An adjusting screw pushes a valve's throttle through this link; 3,000 a year. Set z = 0 on the throttle's end face; the link travels with it, 6 mm in all.

The throttle is 7.98 mm in diameter, hollow, and tapped M5, 9 deep. The screw's flat face bears at z = 30.8. A collar of 6.6 mm bore, pushed outward by a spring with up to 54 N, must seat at z = 15.3; it is fitted before the throttle. A bush with an 8 mm bore surrounds the link, between z = 15.8 and 18.8 when open and between 21.8 and 24.8 when shut.

Outlet oil from inside the throttle must reach the room beyond the bush at all times, without passing through the spring chamber on the bush's inner side. Oil runs from -15 to 70 °C and thins as it warms, which tends to raise the flow; the link should counter that if it can.

Thermal growth decides the material. With the screw end fixed, a longer link pushes the throttle toward shut. Aluminium 7075 grows about 0.014 mm more than steel over 30.8 mm and 40 K, in the right direction. The load is small, so strength is no obstacle.

It is turned in one piece with its M5 stud. The 6.5 mm shank takes the collar from the throttle's end, and the step up to the 7.9 mm tail at z = 15.3 seats it. The tail is still inside the bush when fully open.

A 2 mm hole through the stud and a 3 mm bore carry the oil. The screw covers the bore's end, so a 2 mm cross hole at z = 27.3 lets the oil out, always beyond the bush. The same hole takes a tommy bar for screwing the link into the throttle.

The part in build123d (millimetres):

```python
"""Throttle rod."""

from math import radians, tan
from build123d import *

BOSS_Y = 64.5
SHOULDER_Y = 24
LEAD, TURNS, TURNS_OPEN = 1, 6, 5.5
STROKE, LIFT = LEAD * TURNS, LEAD * TURNS_OPEN
OVERLAP = 0.8
SLIP_PLAY = 0.05
GLAND_Z = 62
SLEEVE_FLOOR = 4
THROTTLE_BORE = 8
THROTTLE_L = 56
NOTCH_DEPTH = 7.5
STUD_M = 5
STUD_L = 7.8
STUD_NECK_D = 3.9
STUD_NECK_W = 2
HEAD_L = 14
THROTTLE_Y = SHOULDER_Y + SLEEVE_FLOOR - OVERLAP - NOTCH_DEPTH + LIFT
ROD_Y = THROTTLE_Y + THROTTLE_L
SCREW_Y = BOSS_Y + GLAND_Z - HEAD_L - STROKE + LIFT
ROD_D, ROD_L, ROD_TIP, ROD_BORE, ROD_BORE_L = 6.5, SCREW_Y - ROD_Y, 1, 3, 24
TAIL_D, TAIL_L, VENT_D, VENT_Z = THROTTLE_BORE - 2 * SLIP_PLAY, 15.5, 2, ROD_L - 3.5


def slope(length, angle):
    return length * tan(radians(angle))


def half_section(*corners):
    """Half the section of a round piece, from (diameter, z) corners."""
    Polygon(*[(d / 2, z) for d, z in dict.fromkeys(corners)], align=None)


def drill(at, along, d, depth, point=180):
    """Cuts a hole that ends in the drill's point."""
    with BuildPart(mode=Mode.PRIVATE) as hole:
        with BuildSketch(Plane.XZ):
            half_section((0, 0), (d, 0), (d, depth), (0, depth + slope(d / 2, 90 - point / 2)))
        revolve(axis=Axis.Z)
    add(Plane(at, z_dir=along) * hole.part, mode=Mode.SUBTRACT)


lead = (STUD_M - STUD_NECK_D) / 2
with BuildPart() as rod:
    with BuildSketch(Plane.XZ):
        half_section(
            (VENT_D, -STUD_L), (STUD_NECK_D, -STUD_L), (STUD_M, lead - STUD_L), (STUD_M, -STUD_NECK_W),
            (STUD_NECK_D, -STUD_NECK_W), (STUD_NECK_D, 0), (ROD_D, 0), (ROD_D, ROD_L - TAIL_L), (TAIL_D, ROD_L - TAIL_L),
            (TAIL_D, ROD_L - ROD_TIP), (TAIL_D - 2 * ROD_TIP, ROD_L), (VENT_D, ROD_L))
    revolve(axis=Axis.Z)
    # Bore and cross hole lead undamped outlet pressure behind the bush; the hole also takes a tommy bar
    drill((0, 0, ROD_L), (0, 0, -1), ROD_BORE, ROD_BORE_L, 140)
    drill((TAIL_D, 0, VENT_Z), (-1, 0, 0), VENT_D, 2 * TAIL_D)

result = rod.part
```
